- Keeps the inner rings of two small ball bearings apart on a gear shaft in a robot's wrist, and passes the pull of the shaft's end screw from one to the other.
- Datum: the upper side of the lower bearing.
- The upper bearing's underside lies at 39 mm. A shim, 0.5 mm nominal, chosen at assembly, fills what this part leaves.
- Bearings: 12 × 24 × 6; their inner rings are 15.8 mm across outside.
- The shaft between them is 12 mm; the bore around it is 21 mm.
- The end screw, an M4, pulls with up to 8 kN.
- It turns with the shaft at up to about 6,000 rpm, in grease.
- 400 a year.

The 8 kN must go through the inner rings only, so the sleeve has to stay under 15.8 mm across. Drawn tube of 15 × 1.5 mm, a stock size, does that once its 12 mm bore is reamed to 12.2 mm, which leaves a 1.4 mm wall. The bore then slides over the 12 mm shaft, and the wall's 60 mm² carries 8,000 / 60 = 133 MPa, well under mild steel's 235.

The ends matter more than the round surfaces: if they are not square, they tilt the bearing rings. The tube is sawn slightly long and both ends are ground to 38.5 mm. With the 0.5 mm shim that fills the 39 mm, and the shim takes up the housing's tolerance. The sleeve lies in grease and is left bare.

The model, in CadQuery:

```python
"""Layshaft sleeve."""

import cadquery as cq

SMALL_BEARING = (12, 24, 6)                     # 6901
LAY_BEARING_Z = (-76, -31)                      # undersides of the layshaft's bearings
SLEEVE, SLEEVE_Z = (15, 1.4), LAY_BEARING_Z[0] + SMALL_BEARING[2]  # a tube that takes the end screw's pull from one inner ring to the other
LAY_SHIM = (12, 18, 0.5)                        # on the sleeve; chosen to suit the housing's shoulders, so that the bearings keep their end play
SLEEVE_LENGTH = LAY_BEARING_Z[1] - SLEEVE_Z - LAY_SHIM[2]

sleeve = (
    cq.Workplane("XY")
    .circle(SLEEVE[0] / 2)
    .circle(SLEEVE[0] / 2 - SLEEVE[1])
    .extrude(SLEEVE_LENGTH)
)

result = sleeve
```
